A gripper's air piston drives three jaws through this cam, which moves 5.1 mm along its axis, pushed with 482 N and pulled with 436 N. Taking the back of its head as datum, resting on the body's wall when closed, it passes down through a seal and a 10 mm guide hole to a seat in the piston 13.6 mm below, where an M5 bolt reaches 10.3 mm into it and should be free to stretch; above, a cover leaves 10.8 mm for head and travel together. The head works in a pocket 14 mm across, with an arm 7 mm wide toward each jaw, out to radius 13 mm. At assembly it drops in from above with the jaws 6.7 mm out: its arms must then pass the jaws' noses inside radius 11.1 mm and land behind the ends of their lips, at radius 9.7 mm. The jaws, 120° apart, have T-slots 6 mm wide and 2.2 mm deep with 3.2 mm mouths between lips 2.8 mm thick, leaning 40° inward from radius 11.5 mm at a height of 1.65 mm; faces slide greased, and we build 2,000 a year.

Head and rod are one piece, so no joint sits between the rod's guide and the wedge. It is turned from 16MnCr5 bar, the arms are milled, and it is case-hardened for sliding.

Each arm ends in a T: a head 5.6 mm wide and 2.05 mm thick on a 2.8 mm neck. The outer face pushes its jaw open and the undersides pull it shut. Only the outer faces can be reached by a wheel, so on the arms only they are ground, and 0.15 mm of play allows for the rest.

The head is 5.5 mm high; with 5.1 mm of travel it stops 0.2 mm short of the cover. The rod is ground to 9.94 mm, with a relief under the head for the wheel.

The first 4.5 mm of the bolt hole is drilled clear at 5.3 mm. The bolt can then stretch over that length and keep its preload.

The part in build123d (millimetres):

```python
"""Cam. Origin at the middle of the head's back; the rod points to -Z."""

import math
from build123d import *

JAWS = 3
BETWEEN = 180 / JAWS  # from a jaw to the middle of the sector beside it
LEAD = 0.3  # lead-in chamfer
THREAD_SINK = 0.15  # a thread's countersink, beyond its major radius
DRILL_POINT = 140
PITCH = {2: 0.4, 4: 0.7, 5: 0.8}  # ISO metric coarse
CAP_STEP_Z = 7.1
SEAL_LEAD = (0.3, 0.7)  # radial and axial size of a lead-in that a small seal passes
BORE_FLOOR_Z = 24.4
WALL_T = 2.2
BOSS_H = 4.8
ROD_BORE = 10  # ahead of the seal it guides the rod over 3.2, where the wedge's side load acts
BOSS_Z = BORE_FLOOR_Z - BOSS_H
POCKET_Z = BORE_FLOOR_Z + WALL_T
GUIDE_Z = 28.2
GUIDE_PLAY = 0.1  # as cut; anodising and phosphate leave 0.04 to 0.1 at the limits of size
JAW_Z = GUIDE_Z + GUIDE_PLAY / 2
WEDGE_ANGLE = 40  # from the axis
WEDGE_R = 11.5  # the pushing face, at the jaw's underside
WEDGE_PLAY = 0.15  # the undercut faces run as milled and hardened; a grip always takes the play up one way
HOOK_SLOT_W, HOOK_SLOT_T = 6, 2.2
HOOK_MOUTH_W = 3.2
HOOK_SIDE_PLAY = 0.4
HOOK_W = HOOK_SLOT_W - HOOK_SIDE_PLAY
HOOK_NECK_W = HOOK_MOUTH_W - HOOK_SIDE_PLAY
CORE_DEPTH = 5.4  # from the pushing face to the cam's core
STROKE = 5.1  # leaves each jaw 4 after the wedge's play and the coat on the stops
CAM_D, CAM_H = 21.5, 5.5  # the heads end short enough to pass the jaws' noses and still land behind their lips
CAM_HUB_R = 6  # to the flats between the arms
CAM_FILLET = 4
ROD_D = ROD_BORE - 0.06
ROD_RELIEF_D, ROD_RELIEF_W = 9.4, 1
ROD_CLEARED = 4.5  # drilled clear of the bolt, so that it stretches over this length too
ROD_TAPPED, ROD_DRILLED = 11.5, 12.8
PISTON_Z = CAP_STEP_Z + 0.4
HOLLOW_AT = BOSS_Z - STROKE - PISTON_Z  # its floor stops the opening stroke on the boss
ROD_SEAT_AT = HOLLOW_AT - 1.5
BOLT_HOLE = 5.3  # ISO 273 fine
ROD_L = POCKET_Z - PISTON_Z - ROD_SEAT_AT
BOLT_THREAD = 5
ON_EDGE = (Align.CENTER, Align.MIN)


def polar(r, angle, z=0):
    return [r * math.cos(math.radians(angle)), r * math.sin(math.radians(angle)), z]


def half_section(points):
    """A closed outline of (radius, height) points, to revolve about Z."""
    with BuildSketch(Plane.XZ) as section:
        with BuildLine():
            Polyline(*points, close=True)
        make_face()
    return section.sketch


def point_length(d):
    return d / 2 / math.tan(math.radians(DRILL_POINT / 2))


def tapped_hole(d, tapped, drilled, flat=False):
    """The room of a countersunk blind thread that runs from the origin toward -Z."""
    core = d - PITCH[d]
    with BuildPart() as hole:
        revolve(half_section([(0, 0), (d / 2 + THREAD_SINK, 0), (d / 2, -THREAD_SINK), (d / 2, -tapped), (core / 2, -tapped), (core / 2, -drilled),
                              (0, -drilled - (0 if flat else point_length(core)))]), Axis.Z)
    return hole.part


def wedge_plane(z, angle=0):
    """Square to the wedge of the jaw at that angle, whose underside is at z: x across the jaw, y inward from the pushing face."""
    slope = math.radians(WEDGE_ANGLE)
    return Plane(origin=polar(WEDGE_R, angle, z), x_dir=polar(1, angle + 90), z_dir=polar(-math.sin(slope), angle, math.cos(slope)))


def cam_star(reach):
    """Corners of the cam's three arms and the flats between them, anticlockwise; the first arm lies along +X."""
    half, flat = HOOK_W / 2, math.radians(BETWEEN)
    root = (CAM_HUB_R - half * math.sin(flat)) / math.cos(flat)
    arm = [Vector(root, -half), Vector(reach, -half), Vector(reach, half), Vector(root, half)]
    return [corner.rotate(Axis.Z, k * 360 / JAWS) for k in range(JAWS) for corner in arm]


rod = ROD_D / 2
bolt_hole = tapped_hole(BOLT_THREAD, ROD_TAPPED - ROD_CLEARED, ROD_DRILLED - ROD_CLEARED)
with BuildPart() as cam:
    with BuildSketch() as star:
        with BuildLine():
            Polyline(*cam_star(CAM_D), close=True)
        make_face()
        fillet(star.vertices().filter_by(lambda v: Vector(v).length < CAM_D / 2), CAM_FILLET)
        Circle(CAM_D / 2, mode=Mode.INTERSECT)
    extrude(amount=CAM_H)
    chamfer(cam.edges().group_by(Axis.Z)[0], LEAD)  # leads the heads into the jaws

    # Each arm is cut to a sloping T
    for k in range(JAWS):
        with BuildSketch(wedge_plane(JAW_Z - POCKET_Z, k * 360 / JAWS)):
            with Locations((0, CORE_DEPTH)):
                Rectangle(CAM_D, CAM_D, align=(Align.CENTER, Align.MAX))
            with Locations((0, WEDGE_PLAY / 2)):
                Rectangle(HOOK_W, HOOK_SLOT_T - WEDGE_PLAY, align=ON_EDGE, mode=Mode.SUBTRACT)
                Rectangle(HOOK_NECK_W, CAM_D, align=ON_EDGE, mode=Mode.SUBTRACT)
        extrude(amount=CAM_D, both=True, mode=Mode.SUBTRACT)

    # Rod, with a grinding relief and the bolt's thread
    revolve(half_section([(0, 0), (ROD_RELIEF_D / 2, 0), (ROD_RELIEF_D / 2, -ROD_RELIEF_W), (rod, -ROD_RELIEF_W), (rod, SEAL_LEAD[1] - ROD_L),
                          (rod - SEAL_LEAD[0], -ROD_L), (0, -ROD_L)]), Axis.Z)
    with Locations(Location((0, 0, -ROD_L), (180, 0, 0))):
        CounterSinkHole(BOLT_HOLE / 2, BOLT_HOLE / 2 + LEAD, ROD_CLEARED, counter_sink_angle=90)
        with Locations((0, 0, -ROD_CLEARED)):
            add(bolt_hole, mode=Mode.SUBTRACT)

result = cam.part
```
